- Joins a bought tyre to a motor shaft in small combat robots: six to a set of three, 720 a year.
- Datum: the wheel's inner face, on its axis.
- Tyre: rubber, 24 mm across and 13 mm wide, bore 17.5 mm; a groove inside, 0.7 mm deep, 2 mm wide at the bottom and 3.4 mm at the mouth, at mid-width.
- Hub: an aluminium hexagon, 8 mm across flats and 7.4 mm long, flush with the inner face and pressed in for good.
- An M2.5 × 6 set screw enters the hexagon radially, 3.7 mm from the datum. Its outer end stands 7 mm from the axis.
- The motor's 3 mm shaft reaches 7.4 mm deep and should stop there.
- Torque: 0.084 N m at stall.
- Knocks from the side and hard reversals.

At stall the hub passes on 0.084 N m. Each flat pushes squarely on the pocket, on the half toward one corner, with a lever of about 1.5 mm: 56 N in all, or 9 N a flat. Over half a flat, 2.3 × 7.4 mm, that is about 0.5 MPa. PETG bears that easily, so a printed hexagon pocket is enough, and the thread stays in the metal. The pocket is 0.05 mm under size for the press fit, with a chamfer to start it.

The rim is 18 mm across, so the 17.5 mm tyre is stretched on. A bead 0.7 mm high sits in the tyre's groove and keeps it from walking off sideways. The rim is 12.4 mm wide, just inside the tyre's edges.

A 1.2 mm web closes the pocket. The shaft's end stops on it, which sets the wheel's place without a gauge. Outside the web the wheel is hollowed to save weight.

A 2.8 mm hole leads to the set screw, whose end stays below the rim. It is printed in PETG on the inner face; the web bridges the pocket.

CAD program (CadQuery, mm):

```python
"""Wheel."""

import math

import cadquery as cq

WALL, RIB = 1.4, 1.2
PLAY = 0.3
LEAD_IN = 0.4
WAIST = 38.7  # half the width between the wheels
SHAFT_L = 10
MOTOR_FACE = WAIST - WALL
TYRE_W = 13
TYRE_IN = 39.6
WHEEL_D, WHEEL_W, BEAD_H, BEAD_W = 18, 12.4, 0.7, 2
COLLET_AF = 8
COLLET_FIT = 0.05
GRUB_D = 2.5
WHEEL_IN = TYRE_IN + (TYRE_W - WHEEL_W) / 2
COLLET_L = MOTOR_FACE + SHAFT_L - WHEEL_IN  # the shaft's end stops on the wheel's web
GRUB_AT = COLLET_L / 2
KERB_T = 1


def bead_section(radius):
    """The rim's bead and the tyre's groove, as radius and height from the middle."""
    return [(radius, -BEAD_W / 2 - BEAD_H), (radius + BEAD_H, -BEAD_W / 2), (radius + BEAD_H, BEAD_W / 2), (radius, BEAD_W / 2 + BEAD_H)]


rim, web = WHEEL_D / 2, COLLET_L + RIB
bead = [(r, z + WHEEL_W / 2) for r, z in bead_section(rim)]
wheel = (
    cq.Workplane("XZ")
    .polyline([(0, 0), (rim - LEAD_IN, 0), (rim, LEAD_IN), *bead, (rim, WHEEL_W), (rim - KERB_T, WHEEL_W), (rim - KERB_T, web), (0, web)])
    .close()
    .revolve(360, (0, 0), (0, 1))
)
# A pocket for the collet, and the set screw's way to it
corner = (COLLET_AF - COLLET_FIT) / 2 / math.cos(math.radians(30))
hexagon = [(corner * math.cos(math.radians(a)), corner * math.sin(math.radians(a))) for a in range(0, 360, 60)]
pocket = cq.Workplane("XY").polyline(hexagon).close().extrude(COLLET_L)
grub = cq.Workplane("XZ", origin=(0, 0, GRUB_AT)).circle((GRUB_D + PLAY) / 2).extrude(-WHEEL_D)
wheel = wheel.cut(pocket).faces("<Z").edges("%LINE").chamfer(LEAD_IN).cut(grub)

result = wheel
```
